This part closes the back of a servo motor's housing and holds the rear bearing. Datum: housing joint z = 0, z rearward, y up; mm.

- Housing: 75.6 bore, M4 threads at (21.1, 35.7) and every quarter turn, 2 mm dowel at (16.4, −36.7) standing 8 proud.
- Cover: joint at z 5.5, 73.6 bore, M3 screws at (−21.1, 35.7) and every quarter turn.
- Outline of housing and cover at the joints, apart from the socket pads on top (housing x −18 to 12, cover x 7 to 31): 78.6 square; where x and y both pass 24.8, cut back to radius 39.3, so that a key reaches the motor's flange bolts.
- Bearing 35 × 11, z −9 to 2; 173 N radial, 250 N rearward.
- Clamp plate behind it: 52 across, M3 screws on a 44 circle at 90, 210 and 330°.
- Sensor carrier: two 6 mm feet with M3 screws on that circle, at 0 and 180°.
- Two earth lugs: M3 at radius 29.5, at 150 and 300°. One, 5.6 × 2.8 in section, passes through at radius 30, 107°.
- Resin reaches z −4.5 outside radius 22.9.
- IP65 joints; 99 °C; 20,000 a year.

Two sealed joints and a bearing seat have to share one axis. I die-cast the shield in A380 and turn both sides.

A spigot 3.6 mm long enters each neighbour. Each has a groove 1.3 wide and 0.8 deep for a 1 mm O-ring, which gives 20 % squeeze. The bearing seat is 10.8 mm deep for an 11 mm ring, so the ring stands 0.2 proud and the plate clamps it, not the casting. A recess of 52.1 mm centres the plate.

The web is 3.5 mm thick, too little for threads, so bosses run forward to z −4.2. That gives the plate and carrier screws 6 mm of M3 thread and still clears the resin by 0.3 mm. Ribs tie these bosses to the web.

The M4 screws have low heads (DIN 7984, 2.8 mm high), which sit in notches 3 mm deep, below the cover joint. An ordinary 4 mm head would hold the cover off. The lug's slot is 10 × 5.2 mm and flares forward, so it finds the lug as the shield goes on.

The part in CadQuery (millimetres):

```python
"""Rear shield."""

from math import cos, radians, sin, sqrt, tan
import cadquery as cq

FRAME = 80
LOBE, EDGE_R = 25.5, 1.5  # half the width of each flat side; radius of its edges
HOUSING_L = 77
SHIELD_T = 5.5
BODY_DRAFT, COVER_DRAFT = 0.5, 1
CAST_R = 0.6
STOCK = 0.4  # left on cast faces that are machined
LEAD_IN = 0.5
SHIELD_Z = HOUSING_L  # the housing joint, counted from the motor's mounting face, as are REAR_Z, RETAINER_Z and the z of lobed_outline
SCREW_NEAR, SCREW_FAR = 21.1, 35.7  # a screw's place in its lobe
SHIELD_NOTCH_R, SHIELD_NOTCH_H = 3.8, 3
REAR_OD = 35
REAR_W = 11
REAR_Z = 68
FRONT_SPIGOT_D, REAR_SPIGOT_D, SPIGOT_L, SPIGOT_LEAD, SPIGOT_PLAY = 75.6, 73.6, 3.6, 0.4, 0.04
GROOVE_W = 1.3
GROOVE_DEPTH = 0.8
GROOVE_LAND = 1.1
DOWEL = (16.4, -36.7)
DOWEL_HOLE = 2.1
M4_HOLE = 4.5
WEB_T, BOSS_D, BOSS_H = 3, 7, 4.2
RETAINER_D = 52
RETAINER_CIRCLE = 44
RETAINER_PLAY = 0.1
RETAINER_ANGLES, CARRIER_ANGLES = (90, 210, 330), (0, 180)
RETAINER_Z = REAR_Z + REAR_W
RETAINER_NIP = 0.2  # the outer ring stands proud of its seat by this, and by 0.08 at its narrowest (ISO 492)
RETAINER_FACE = RETAINER_Z - SHIELD_Z - RETAINER_NIP
EARTH_R = 29.5
EARTH_BOSS_H = 2.5
EARTH_ANGLE, SCREEN_ANGLE = 150, 300  # lugs of the protective earth and of the encoder cable's screen
LUG_SLOT, LUG_SLOT_R, LUG_SLOT_ANGLE = (10, 5.2), 30, 107  # the earth lead and its lug pass the shield here


def polar(radius, angle):
    return radius * cos(radians(angle)), radius * sin(radians(angle))


def pinwheel(x, y):
    return [(x, y), (-y, x), (-x, -y), (y, -x)]


def slope(length, angle):
    return length * tan(radians(angle))


SHIELD_SCREWS = pinwheel(SCREW_NEAR, SCREW_FAR)
COVER_SCREWS = pinwheel(-SCREW_NEAR, SCREW_FAR)
RETAINER_SCREWS = [polar(RETAINER_CIRCLE / 2, a) for a in RETAINER_ANGLES]
CARRIER_SCREWS = [polar(RETAINER_CIRCLE / 2, a) for a in CARRIER_ANGLES]
EARTH_SCREWS = [polar(EARTH_R, a) for a in (EARTH_ANGLE, SCREEN_ANGLE)]


def half_section(*points):
    """The (radius, z) outline of a round feature; a third number rounds that corner."""
    outline = [p[:2] for p in points]
    section = cq.Sketch().polygon(outline + outline[:1])
    for r, z, radius in (p for p in points if len(p) == 3):
        section = section.reset().vertices(cq.NearestToPointSelector((r, z, 0))).fillet(radius).reset()
    return cq.Workplane("XZ").placeSketch(section)


def inside_corners(part):
    """The edges at which two faces of a part meet in a sharp notch."""
    corners = []
    for edge in part.Edges():
        middle = edge.positionAt(0.5)
        n = [face.normalAt(middle) for face in edge.ancestors(part, "Face").Faces()]
        if len(n) == 2 and n[0].getAngle(n[1]) > radians(30) and part.isInside(middle + (n[0] - n[1]).normalized() * 0.05):
            corners.append(edge)
    return corners


def lobed_outline(workplane, z):
    """The body's section at z."""
    inset = slope(z, BODY_DRAFT)
    half, side = FRAME / 2 - inset, LOBE - inset
    # each corner of the square is relieved, so that a key reaches the flange bolt
    relief_r = EDGE_R + 1
    x, y = sqrt((half + relief_r) ** 2 - (side + relief_r) ** 2), side + relief_r
    tx, ty = x * half / (half + relief_r), y * half / (half + relief_r)
    outline = workplane.moveTo(half, EDGE_R - side)
    for i in range(4):
        outline = (
            outline.lineTo(*pinwheel(half, side - EDGE_R)[i])
            .tangentArcPoint(pinwheel(half - EDGE_R, side)[i], relative=False)
            .lineTo(*pinwheel(x, side)[i])
            .tangentArcPoint(pinwheel(tx, ty)[i], relative=False)
            .tangentArcPoint(pinwheel(ty, tx)[i], relative=False)
            .tangentArcPoint(pinwheel(side, x)[i], relative=False)
            .lineTo(*pinwheel(side, half - EDGE_R)[i])
            .tangentArcPoint(pinwheel(side - EDGE_R, half)[i], relative=False)
        )
    return outline.close()


def screw_notches(x, y, radius):
    """Room for four screw heads, open toward the corners of their lobes."""
    return (
        cq.Sketch()
        .push(pinwheel(x + (radius if x > 0 else -radius), y + radius))
        .rect(4 * radius, 4 * radius)
        .reset()
        .vertices()
        .fillet(radius)
        .reset()
    )


def bosses(points, tip_r, root_r, height):
    """Conical bosses that stand down from z = 0."""
    boss = cq.Solid.makeCone(tip_r, root_r, height, pnt=cq.Vector(0, 0, -height))
    return cq.Workplane("XY").pushPoints(points).eachpoint(lambda loc: boss.moved(loc), True)


REAR_SEAT = [((RETAINER_D + RETAINER_PLAY) / 2, WEB_T + 0.5), ((RETAINER_D + RETAINER_PLAY) / 2, RETAINER_FACE), (REAR_OD / 2 + LEAD_IN, RETAINER_FACE),
             (REAR_OD / 2, RETAINER_FACE - LEAD_IN), (REAR_OD / 2, REAR_Z - SHIELD_Z)]


def lug_slot():
    """Cored through the shield's web, and flared toward the stator to lead the earth lug in."""
    slot = cq.Workplane("YX", origin=(LUG_SLOT_R, 0, WEB_T)).slot2D(*LUG_SLOT).extrude(WEB_T + 1, taper=-8)
    return slot.rotate((0, 0, 0), (0, 0, 1), LUG_SLOT_ANGLE)


def shield_casting():
    """Origin on the face that meets the housing."""
    front, rear = FRONT_SPIGOT_D / 2 + STOCK, REAR_SPIGOT_D / 2 + STOCK
    tip, tail = -SPIGOT_L - STOCK, SHIELD_T + SPIGOT_L + STOCK
    floor, seat, bore = REAR_Z - SHIELD_Z, RETAINER_FACE + STOCK, REAR_OD / 2 - STOCK
    casting = lobed_outline(cq.Workplane("XY", origin=(0, 0, -STOCK)), SHIELD_Z).extrude(SHIELD_T + 2 * STOCK, taper=COVER_DRAFT)
    casting = casting.cut(
        cq.Workplane("XY", origin=(0, 0, SHIELD_T - SHIELD_NOTCH_H))
        .placeSketch(screw_notches(SCREW_NEAR, SCREW_FAR, SHIELD_NOTCH_R))
        .extrude(SHIELD_NOTCH_H + 1, taper=-3)
    )
    casting = casting.cut(cq.Workplane("XY").circle(rear - 1).extrude(2 * SHIELD_T, both=True))
    # spigots, web and bearing hub
    casting = casting.union(
        half_section((front + 0.1, -STOCK), (front, tip), (front - 2.8, tip), (front - 3.1, -0.5, 1), (bore + 3.5, -0.5, 1),
                     (bore + 3.1, floor - 2.5, 1), (bore - 3, floor - 2.5), (bore - 2.8, floor + STOCK), (bore - 0.5, floor + STOCK, 0.8), (bore, seat),
                     (RETAINER_D / 2 - 1, seat), (RETAINER_D / 2 - 0.2, WEB_T), (rear - 3.2, WEB_T, 1), (rear - 2.8, tail),
                     (rear, tail), (rear + 0.1, SHIELD_T + STOCK), (rear - 0.5, SHIELD_T), (rear - 0.5, 0)).revolve()
    )
    # bosses of retainer, carrier and both lugs, and their ribs
    casting = casting.union(bosses(RETAINER_SCREWS + CARRIER_SCREWS, BOSS_D / 2 - 0.3, BOSS_D / 2, BOSS_H))
    casting = casting.union(bosses(EARTH_SCREWS, BOSS_D / 2 - 0.2, BOSS_D / 2, EARTH_BOSS_H))
    rib = cq.Workplane("YX", origin=(EARTH_R + 0.5, 0, 0)).rect(2.6, 12).extrude(2.5, taper=4)
    for angle in RETAINER_ANGLES + CARRIER_ANGLES:
        casting = casting.union(rib.rotate((0, 0, 0), (0, 0, 1), angle))
    corners = [e for e in inside_corners(casting.solids().val()) if -BOSS_H - 0.05 < e.Center().z < -STOCK - 0.05]
    casting = casting.newObject(corners).fillet(CAST_R)
    return casting.cut(lug_slot())


def spigot_cut(radius, face, way):
    """What the lathe takes off round one spigot: joint face, O-ring groove, lead-in and end."""
    near, far, end = GROOVE_LAND, GROOVE_LAND + GROOVE_W, SPIGOT_L
    r, root = radius - SPIGOT_PLAY / 2, radius - GROOVE_DEPTH
    points = [(FRAME, 0), (r, 0), (r, near), (root, near), (root, far), (r, far), (r, end - SPIGOT_LEAD), (r - SPIGOT_LEAD, end), (r - 3.5, end), (r - 3.5, end + 1), (FRAME, end + 1)]
    return half_section(*[(x, face + way * z) for x, z in points]).revolve()


shield = (
    shield_casting()
    .cut(spigot_cut(FRONT_SPIGOT_D / 2, 0, -1))
    .cut(spigot_cut(REAR_SPIGOT_D / 2, SHIELD_T, 1))
    .cut(half_section((0, REAR_SEAT[0][1]), *REAR_SEAT, (0, REAR_SEAT[-1][1])).revolve())
)
shield = (
    shield.copyWorkplane(cq.Workplane("XY", origin=(0, 0, 2 * SHIELD_T)))
    .pushPoints(SHIELD_SCREWS)
    .hole(M4_HOLE)
    .pushPoints([DOWEL])
    .hole(DOWEL_HOLE)
    .pushPoints(COVER_SCREWS + RETAINER_SCREWS + CARRIER_SCREWS + EARTH_SCREWS)  # M3
    .hole(3)
)

result = shield
```
